Lower thigh of a walking robot: it houses the two servos that drive the knee. All heights are above the knee axis, and widths are from the leg's middle.

- Two servos stand back to back with their outputs on the knee axis and their output faces at ±44.25 mm. Each case is 33.5 mm wide and 44 mm deep, and reaches 13.75 mm below the axis and 44.75 mm above. Four M2.5 threads in each face lie at ±13 mm, 13 and 28 mm above the axis. Each has a 26 mm horn, and plugs in its upper end.
- The upper thigh ends at 81 mm. Two tongues hang from it, 33.5 mm wide, from 35 to 44 mm off the middle, down to a height of 45.5 mm. Each has M3 threads at ±11 mm, at heights of 50 and 62 mm.
- The shin's cheeks swing outside, with their inner faces at ±48.25 mm. In each is a metal hub, 31 mm across, which lies on the horn with its inner face at ±47.75 mm. The shin swings from 32° forward to 125° back, and its cheeks never cross the tongues' screws.
- Knee stall torque: 26 N m for the pair.
- The servos need air, and their plugs must be reachable. Four a year.

The shin's cheeks leave 4 mm outside each servo face. I give 3 mm of it to the wall and 1 mm to the running gap, so the shell is 94.5 mm wide. The hubs are wider than the horn's opening and stand 0.5 mm out of the cheeks, so the gap there is only 0.5 mm. The shell is 43 mm thick and round about the knee axis.

Both servos slide in from the top. Each bay guides its case closely for the first 7 mm behind the face, then widens by 1.5 mm a side so that air can pass. The thigh's tongues enter the same bays and end 0.75 mm above the cases.

A window 62 mm wide goes through front and back at the height of the plugs. Slots lie in front, behind and underneath for cooling.

Bays, slots and window in one piece suit sintered PA12. It lies flat in the machine, so the layers run along the thigh.

Eight M3 screws hold the tongues. If they alone took the stall torque, each would carry 12.9 / (4 × 0.0125) = 260 N, or 29 MPa on the 3 mm wall. That is below the nylon's yield of some 45 MPa. Their button heads stand 1.65 mm out, more than the running gap, but lie beyond the cheeks' swing.

The part in CadQuery (millimetres):

```python
"""Knee shell. The origin is on the hip's pitch axis, 144 above the knee axis, with z up; it takes the two knee servos from the top."""

import math
import cadquery as cq

THIGH = 144
CLEAR = {2: 2.4, 2.5: 2.9, 3: 3.4, 4: 4.5, 5: 5.5}
LEAD_IN = 0.5
SERVO_WIDTH, SERVO_NOSE, SERVO_DEPTH = 33.5, 13.75, 44  # roll and pitch axes: the case of the XM540-W270
SERVO_CORNER = 6
SERVO_HOLES = [(x, y) for x in (-13, 13) for y in (13, 28)]
HORN_D = 26
WALL = 3  # under the servo's face
COUNTERSINK_D = 6
SERVO_PLAY, SERVO_GUIDE, SERVO_AIR, MOUTH_L = 0.25, 7, 1.5, 1.5  # a bay guides the case near its face; behind that, air passes round it
PITCH_FACE = SERVO_DEPTH + SERVO_PLAY  # pitch servos' faces from the leg's middle
SHELL_T = 43
SHELL_HALF = PITCH_FACE + WALL
VENT_T, VENT_PITCH = 3.5, 12
CHEEK_EDGE = 2
THIGH_SPLIT = -63
TONGUE_SCREWS = [(x, z) for x in (-11, 11) for z in (-82, -94)]
KNEE_WINDOW_W, KNEE_WINDOW_TOP, KNEE_WINDOW_BOTTOM = 62, -75, -107
KNEE_VENT_L, KNEE_VENT_Z = 35, 13
SIDES = (1, -1)
KNEE = (0, 0, -THIGH)


def servo_outline(play, tail):
    """A servo's case seen along its output, grown by a play."""
    x, nose = SERVO_WIDTH / 2 + play, -SERVO_NOSE - play
    return [(x, tail), (-x, tail), (-x, nose + SERVO_CORNER), (SERVO_CORNER - x, nose), (x - SERVO_CORNER, nose), (x, nose + SERVO_CORNER)]


half = SHELL_T / 2
mouth = THIGH + THIGH_SPLIT
shell = (
    cq.Workplane("XZ", origin=KNEE)
    .moveTo(-half, mouth)
    .lineTo(-half, 0)
    .threePointArc((0, -half), (half, 0))
    .lineTo(half, mouth)
    .close()
    .extrude(SHELL_HALF, both=True)
    .faces("<Y or >Y")
    .edges("not >Z")
    .fillet(CHEEK_EDGE)
)

# room for the two servos, which slide straight in at a flared mouth
bay_w = SERVO_WIDTH + 2 * SERVO_PLAY
bay = (
    cq.Workplane("XZ", origin=KNEE)
    .polyline(servo_outline(SERVO_PLAY, mouth + SERVO_CORNER))
    .close()
    .extrude(PITCH_FACE, both=True)
)
air = cq.Workplane("XY", origin=KNEE).box(
    bay_w + 2 * SERVO_AIR, 2 * (PITCH_FACE - SERVO_GUIDE), mouth, centered=(True, True, False)
)
spread = 2 * MOUTH_L * math.tan(math.radians(25))
flare = (
    cq.Workplane("XY", origin=(0, 0, THIGH_SPLIT - MOUTH_L))
    .rect(bay_w, 2 * PITCH_FACE)
    .workplane(offset=MOUTH_L)
    .rect(bay_w + spread, 2 * PITCH_FACE + spread)
    .loft(ruled=True)
)
shell = shell.cut(bay).cut(air).cut(flare)

# the wall under each servo's face has the horn's opening and four countersinks
for s in SIDES:
    cheek = cq.Workplane(cq.Plane(origin=(0, s * SHELL_HALF, -THIGH), xDir=(-s, 0, 0), normal=(0, s, 0)))
    shell = (
        shell.copyWorkplane(cheek)
        .pushPoints([(0, 0)])
        .cskHole(HORN_D + 1, HORN_D + 1 + 2 * LEAD_IN, 90, depth=WALL + 1)
    )
    shell = (
        shell.copyWorkplane(cheek)
        .pushPoints(SERVO_HOLES)
        .cskHole(CLEAR[2.5], COUNTERSINK_D, 90, depth=WALL + 1)
    )

window = (
    cq.Workplane("YZ", origin=(0, 0, (KNEE_WINDOW_TOP + KNEE_WINDOW_BOTTOM) / 2))
    .rect(KNEE_WINDOW_W, KNEE_WINDOW_TOP - KNEE_WINDOW_BOTTOM)
    .extrude(SHELL_T, both=True)
    .edges("|X and <Z")
    .fillet(5)
)
side_vents = (
    cq.Workplane("YZ", origin=(0, 0, KNEE_VENT_Z - THIGH))
    .pushPoints([(0, i * VENT_PITCH) for i in (-1, 0, 1)])
    .slot2D(KNEE_VENT_L, VENT_T)
    .extrude(SHELL_T, both=True)
)
tongue_screws = (
    cq.Workplane("XZ")
    .pushPoints(TONGUE_SCREWS)
    .circle(CLEAR[3] / 2)
    .extrude(SHELL_HALF + 1, both=True)
)
bottom_vent = cq.Workplane("XY", origin=KNEE).slot2D(KNEE_VENT_L, VENT_T, 90).extrude(-SHELL_T)

result = shell.cut(window).cut(side_vents).cut(tongue_screws).cut(bottom_vent)
```
